- Closes the drain of a car radiator's lower tank. A mechanic opens it by hand, without tools, and it should stay in its hole while coolant runs out.
- Datum: the flat end of the tank's boss, 18 across.
- From there inward: a recess 15.2 across and 1.55 deep for an O-ring 10 x 2, a plain bore of 10.3 down to 8, then an M10 x 1.25 thread down to 32.8. Beyond lies the coolant.
- The boss is glass-filled nylon.
- Coolant: water-glycol at up to 120 °C, 145 kPa on test, which pushes outward with about 22 N.
- Quantity: 30,000 a year.

If the plug is to stay in while it drains, the coolant has to pass through it. So the shank is hollow, with a 4.5 mm bore open at its inner end and one 3.5 mm side hole centred 4 below the head. Five turns back it out 6.25 mm. The far edge of the hole is 5.75 below the head, so it then stands clear of the boss.

The head, 20 across, stops on the boss and closes the recess, which sets the O-ring's squeeze at 0.45 of 2 mm. A wing 4 thick and 8 high gives fingers a grip.

The plug is moulded in PA6-GF30, ample for 22 N. Its shank is moulded with draft, then skimmed to a cylinder and threaded. The first 6 mm stay plain, and the shank is 28 long, so about 20 mm of thread engages.

The model, in OpenSCAD:

```openscad
// Drain plug. Backed out five turns, the side hole of its hollow shank stands
// clear of the boss and lets the coolant out.

$fn = 96;

PAD_DRAFT = 1;
CORE_DRAFT = 0.6;
PLUG_D = 10;
PLUG_L = 28;
PLUG_BORE = 4.5;
SPOUT_D = 3.5;
SPOUT_AT = 4;
PLUG_HEAD_D = 20;
PLUG_HEAD_T = 3;
WING_H = 8;
WING_T = 4;
CHAMFER = 0.6;

eps = 0.01;

// A core pin's hole down along z, widening toward its end.
module bore(d, start, end) {
    length = start - end + eps;
    translate([0, 0, end - eps])
        cylinder(h = length, r1 = d / 2 + length * tan(CORE_DRAFT), r2 = d / 2);
}

module head() {
    cylinder(
        h = PLUG_HEAD_T,
        r1 = PLUG_HEAD_D / 2,
        r2 = PLUG_HEAD_D / 2 - PLUG_HEAD_T * tan(PAD_DRAFT)
    );
}

// The wing's foot sinks into the head by eps.
module wing() {
    end_x = (PLUG_HEAD_D - 1 - WING_T) / 2;
    hull()
        for (x = [-end_x, end_x])
            translate([x, 0, PLUG_HEAD_T - eps])
                cylinder(
                    h = WING_H + eps,
                    r1 = WING_T / 2 + eps * tan(PAD_DRAFT),
                    r2 = WING_T / 2 - WING_H * tan(PAD_DRAFT)
                );
}

// The shank's top reaches into the head by eps.
module shank() {
    rotate_extrude()
        polygon([
            [0, -PLUG_L],
            [PLUG_D / 2 - CHAMFER, -PLUG_L],
            [PLUG_D / 2, -PLUG_L + CHAMFER],
            [PLUG_D / 2, eps],
            [0, eps]
        ]);
}

module spout() {
    translate([0, 0, -SPOUT_AT])
        rotate([90, 0, 0])
            cylinder(h = PLUG_D, d = SPOUT_D);
}

module plug() {
    difference() {
        union() {
            head();
            wing();
            shank();
        }
        bore(PLUG_BORE, 0, -PLUG_L);
        spout();
    }
}

plug();
```
